Along each flank of a robot glows a row of arrow-shaped lenses. This part stands behind them, holds the light source and closes the back; 400 a year.

Datum: the front tip of the row, on its centreline, at the lenses' back face. The row is 340 mm long and 28 mm high, and its lenses are 3 mm opal acrylic. An ABS bezel fills the surface round them, flush at the back, with 0.2 mm gaps. Both are stuck to this part, and the lenses must peel off again to change the light.

The source is an adhesive LED strip, 325 x 10 mm and 1.6 mm high, with an LED every 8.3 mm. Its 3 mm lead leaves backward at the front end. A drive tyre passes 14 mm behind the datum face. Light should be even, and little of it may leak into the body.

This is a shallow trough, and the tyre limits its depth. I make it 8 mm deep in all, which leaves 6 mm to the tyre. A 6 mm cavity over a 2 mm floor puts the lenses 4.4 mm from the LEDs. That is less than the LED spacing, so evenness rests on the opal lenses and on white walls, and needs a trial. White ABS reflects without paint and bonds to the bezel with solvent cement.

The cavity is 340 x 24 mm, the rim 6 mm wide. The 28 mm lenses therefore rest on 2 mm of rim above and below, enough for tape, and the bezel gets the outer 3.8 mm for cement, which seals the rim against light.

It is routed from sheet in one set-up, with 5 mm corners that a cutter leaves anyway. A 5 mm hole passes the lead just ahead of the strip's end.

CAD program (CadQuery, mm):

```python
"""Light tray.

The origin is the tray's middle at the lenses' back face, 170 mm rearward of the row's front tip; x runs to the rear, z outward.
LIGHT_Y and LIGHT_LEAD_Y are counted along the row from a point 64 mm rearward of that tip.
"""

import cadquery as cq

LIGHT_Y, LIGHT_L, LIGHT_H, LIGHT_T, LIGHT_RIM, LIGHT_DEEP, LIGHT_R = 106, 352, 36, 8, 6, 6, 5  # tray behind the lenses
LIGHT_LEAD_Y, LIGHT_LEAD_D = -60, 5

pocket = (
    cq.Workplane("XY")
    .rect(LIGHT_L - 2 * LIGHT_RIM, LIGHT_H - 2 * LIGHT_RIM)
    .extrude(-LIGHT_DEEP)
    .edges("|Z")
    .fillet(LIGHT_R)
)
lead = cq.Workplane("XY").center(LIGHT_LEAD_Y - LIGHT_Y, 0).circle(LIGHT_LEAD_D / 2).extrude(-LIGHT_T)

result = (
    cq.Workplane("XY")
    .rect(LIGHT_L, LIGHT_H)
    .extrude(-LIGHT_T)
    .edges("|Z")
    .fillet(LIGHT_R)
    .cut(pocket)
    .cut(lead)
)
```
